- Floor of an analyzer's electrical console; wet equipment hangs below it.
- Datum: outer frame corner. Rails surround the opening x 25–675, y 25–677 mm; the top must be flush with them.
- Cable grommets for 40 mm holes: (260, 330), (490, 300), (230, 590).
- 14 mm cable riser: (574, 102).
- Card rack, M4 from above: x 70 and 300, at y 42 and 432. Its five boards need air slots above them, centred on x 140, y 180, 244, 308, 353 and 406.
- Pump panel, M5 from above: x 280, 450, 620 at y 533.
- Water filter, M5 from above: (513, 200), (563, 200).
- Switchgear rail on top, M4: (360, 70), (360, 610). Earth stud M4: (435, 590).
- Hanging load: 200 N, taken at the centre; sag at most 3 mm.
- 120 a year.

One flat sheet closes the whole opening: 650 × 652 mm, laser-cut from 304 and welded to the four rails.

The sag settles the thickness. With its edges merely supported, a 3 mm plate sinks about 2 mm under 200 N at the centre. A 2 mm sheet would sink about 7 mm. So it is 3 mm, without ribs to trap dirt.

Rack, pumps and filter hang on screws put in from above, through clearance holes of 4.5 and 5.5 mm. Loose nuts for the switchgear rail could not be held from below once the equipment hangs there, so its two holes are 5.4 mm for pressed-in M4 nuts. The earth stud is pressed into a 4 mm hole, which the laser cuts with the rest.

Each board has a 110 × 10 mm slot above it, which lets its warm air rise into the console. The riser's hole is 14.2 mm, a close fit for welding.

The model, in FreeCAD:

```python
"""Top plate."""

import FreeCAD as App
import Part
from FreeCAD import Vector

TUBE = 25
PLATE = 3
CLEAR = {3: 3.4, 4: 4.5, 5: 5.5, 6: 6.6}
CLINCH = {3: 4.2, 4: 5.4, 5: 6.4}  # holes for clinch nuts, where a sheet is thinner than its screw
GROMMET_HOLE = 40
DEPTH = 700
MID = TUBE / 2
CROSS_Y = 689.5
TOP_GROMMETS = [(260, 330), (490, 300), (230, 590)]  # for leads; no hose enters the console
PUMP_Y = 515
PUMP_HANGERS = [(x, PUMP_Y + 18) for x in (280, 450, 620)]
DIN_X, DIN_Y = 360, (60, 620)
DIN_SCREWS = [(DIN_X, DIN_Y[0] + 10), (DIN_X, DIN_Y[1] - 10)]
EARTH_AT = (435, 590)
RACK_Y = (28, 444)
BOARD_L = 196
BOARD_X = 42
BOARD_Y = (168, 232, 296, 341, 394)
RACK_HANGER_X, RACK_HANGER_Y = (70, 300), (RACK_Y[0] + 14, RACK_Y[1] - 12)
RISER_AT = (574, 102)
RISER_D = 14
JAR_AT, JAR_HOLES = (538, 200), (-25, 25)


def shifted(points, by):
    return [(x + by[0], y + by[1]) for x, y in points]


def block(x0, x1, y0, y1, z0, z1, r):
    """A box with its upright edges rounded."""
    box = Part.makeBox(x1 - x0, y1 - y0, z1 - z0, Vector(x0, y0, z0))
    upright = [e for e in box.Edges if e.BoundBox.ZLength > (z1 - z0) / 2]
    return box.makeFillet(r, upright)


def hole(d, start, end, places):
    return [Part.makeCylinder(d / 2, end - start, Vector(x, y, start)) for x, y in places]


def slot(length, width):
    r = width / 2
    h = length / 2 - r
    a, b, c, d = Vector(-h, -r, 0), Vector(h, -r, 0), Vector(h, r, 0), Vector(-h, r, 0)
    return Part.Face(Part.Wire([
        Part.LineSegment(a, b).toShape(),
        Part.Arc(b, Vector(h + r, 0, 0), c).toShape(),
        Part.LineSegment(c, d).toShape(),
        Part.Arc(d, Vector(-h - r, 0, 0), a).toShape(),
    ]))


# floor of the console
plate = block(TUBE, DEPTH - TUBE, TUBE, CROSS_Y - MID, 0, PLATE, 3)
cuts = hole(GROMMET_HOLE, 0, PLATE, TOP_GROMMETS)
cuts += hole(RISER_D + 0.2, 0, PLATE, [RISER_AT])
cuts += hole(CLEAR[4], 0, PLATE, [(x, y) for x in RACK_HANGER_X for y in RACK_HANGER_Y])
cuts += hole(CLEAR[5], 0, PLATE, PUMP_HANGERS + shifted([(x, 0) for x in JAR_HOLES], JAR_AT))
cuts += hole(CLINCH[4], 0, PLATE, DIN_SCREWS)
cuts += hole(4, 0, PLATE, [EARTH_AT])
for y in BOARD_Y:  # air from the card rack
    cuts.append(slot(110, 10).extrude(Vector(0, 0, PLATE)).translated(Vector(BOARD_X + BOARD_L / 2, y + 12, 0)))

result = plate.cut(cuts)
Part.show(result)
```
